In one-handed pruning shears this jaw cradles a green stem up to 18 mm thick while a blade slides across its front face, the blade's edge being a 50 mm arc about (-28.2, 26.3) when closed; positions are x, y in mm from the pivot, y towards the tips. It must keep a pivot bolt's 6.43 mm square neck from turning, sit in a handle pocket that reaches 40.6 mm below the pivot, where two M4 × 8 screws come through a 4 mm seat at (-11.4, -21) and (-15.9, -35.2), and stop a pad on the other handle with its back when the jaws are 40° open. A hand pressing with 300 N, 100 mm out, loads it with 1,200 N from a stem 25 mm out, in rain and sap, and 100,000 are needed a year.

The screws reach 4 mm past their seat, so 4 mm plate gives them full thread. C45 strip is blanked, drilled and tapped soft, then hardened, ground and hard chromed.

The hollow is a 34.5 mm arc, which keeps the stem from running out to the tips. Its shearing edge is bevelled to 60° and ground last, through 0.3 mm of stock, so it is clean steel. The back is a 50 mm arc lying just outside the blade's edge when closed.

The square hole is 6.6 mm, 0.17 mm over the bolt's neck, with 0.8 mm corner radii for hardening.

The tang is a little over 10 mm wide. It is weakest at its upper screw, where the hand bends it with at most 300 × 79 = 23,700 N mm. The section less the hole has a modulus of about 71 mm³: 23,700/71 = 330 MPa, which hardened C45 carries easily.

CAD program (OpenSCAD, mm):

```openscad
// Hook.

$fn = 96;
LARGE_FN = 360; // for the back and the hollow
eps = 0.01;

STEEL_T = 4;
KEY_AF = 6.6; // broached square hole of the hook
KEY_R = 0.8;
EDGE_STOCK = 0.3; // the bevel cuts through so much of the blank's rim, so that the shearing edge is wholly ground
BACK_AT = [-26.3, 27];
BACK_R = 50;
BACK_ANGLES = [-41, 41.5];
HOLLOW_AT = [-18, 35];
HOLLOW_R = 34.5;
HOLLOW_ANGLES = [41, -41];
HOLLOW_BEVEL = 60;
HOOK_LAND = [[5, 9, 3], [-2, 12.5, 8], [-12, 5.5, 6]];
HOOK_TANG = [[-16, -11.5, 2], [-15, -14.5, 2], [-22.2, -38.4, 4], [-12.6, -41.5, 4], [-5, -18.6, 3]];
HOOK_SCREWS = [[-11.4, -21], [-15.9, -35.2]];
SCREW_D = 4;
TIP_R = 1.2;

function polar(centre, radius, angle) = centre + radius * [cos(angle), sin(angle)];
function unit(v) = v / norm(v);
function heading(v) = atan2(v.y, v.x);

function arc(centre, radius, start, end, fn = $fn) =
    let (n = max(1, ceil(abs(end - start) / 360 * fn)))
    [for (i = [0:n]) polar(centre, radius, start + (end - start) * i / n)];

// arc of radius r in the corner p between its neighbours a and b
function fillet(a, p, b, r) =
    let (
        u = unit(a - p),
        v = unit(b - p),
        half = acos(u * v) / 2,
        centre = p + unit(u + v) * r / sin(half),
        start = heading(p + u * r / tan(half) - centre),
        sweep = sign(cross(-u, v)) * (180 - 2 * half)
    )
    arc(centre, r, start, start + sweep);

// point at the given distance from centre, on the line through p along the unit vector d
function on_line(p, d, centre, distance) =
    let (q = p - centre, along = q * d)
    p - d * (along + sqrt(along * along - q * q + distance * distance));

module hook_blank() {
    root = polar(BACK_AT, BACK_R, BACK_ANGLES[0]);
    tip = polar(BACK_AT, BACK_R, BACK_ANGLES[1]);
    nose = polar(HOLLOW_AT, HOLLOW_R - EDGE_STOCK, HOLLOW_ANGLES[0]);
    throat = polar(HOLLOW_AT, HOLLOW_R - EDGE_STOCK, HOLLOW_ANGLES[1]);
    corners = concat(HOOK_LAND, HOOK_TANG);
    path = concat([throat], [for (c = corners) [c.x, c.y]], [root]);

    // roundings at both ends of the flat between tip and nose
    flat = unit(nose - tip);
    inward = [-flat.y, flat.x];
    tip_at = on_line(tip + TIP_R * inward, flat, BACK_AT, BACK_R - TIP_R);
    nose_at = on_line(tip + TIP_R * inward, flat, HOLLOW_AT, HOLLOW_R - EDGE_STOCK + TIP_R);
    back_end = heading(tip_at - BACK_AT);
    hollow_start = heading(nose_at - HOLLOW_AT);

    translate([0, 0, -STEEL_T])
        linear_extrude(STEEL_T)
            polygon(concat(
                [for (i = [0:len(corners) - 1])
                    each fillet(path[i], path[i + 1], path[i + 2], corners[i][2])],
                arc(BACK_AT, BACK_R, BACK_ANGLES[0], back_end, LARGE_FN),
                arc(tip_at, TIP_R, back_end, heading(-inward)),
                arc(nose_at, TIP_R, heading(-inward), hollow_start + 180),
                arc(HOLLOW_AT, HOLLOW_R - EDGE_STOCK, hollow_start, HOLLOW_ANGLES[1], LARGE_FN)
            ));
}

// bevel of the shearing edge
module bevel() {
    translate(HOLLOW_AT)
        rotate(HOLLOW_ANGLES[1])
            rotate_extrude(angle = 90, $fn = LARGE_FN)
                polygon([
                    [HOLLOW_R - 1, eps],
                    [HOLLOW_R - 1, -STEEL_T - eps],
                    [HOLLOW_R + (STEEL_T + eps) / tan(HOLLOW_BEVEL), -STEEL_T - eps],
                    [HOLLOW_R - eps / tan(HOLLOW_BEVEL), eps]
                ]);
}

module key() {
    translate([0, 0, -STEEL_T - eps])
        linear_extrude(STEEL_T + 2 * eps)
            offset(r = KEY_R)
                offset(delta = -KEY_R)
                    square(KEY_AF, center = true);
}

module screws() {
    for (p = HOOK_SCREWS)
        translate([p.x, p.y, -STEEL_T - eps])
            cylinder(d = SCREW_D, h = STEEL_T + 2 * eps);
}

difference() {
    hook_blank();
    bevel();
    key();
    screws();
}
```
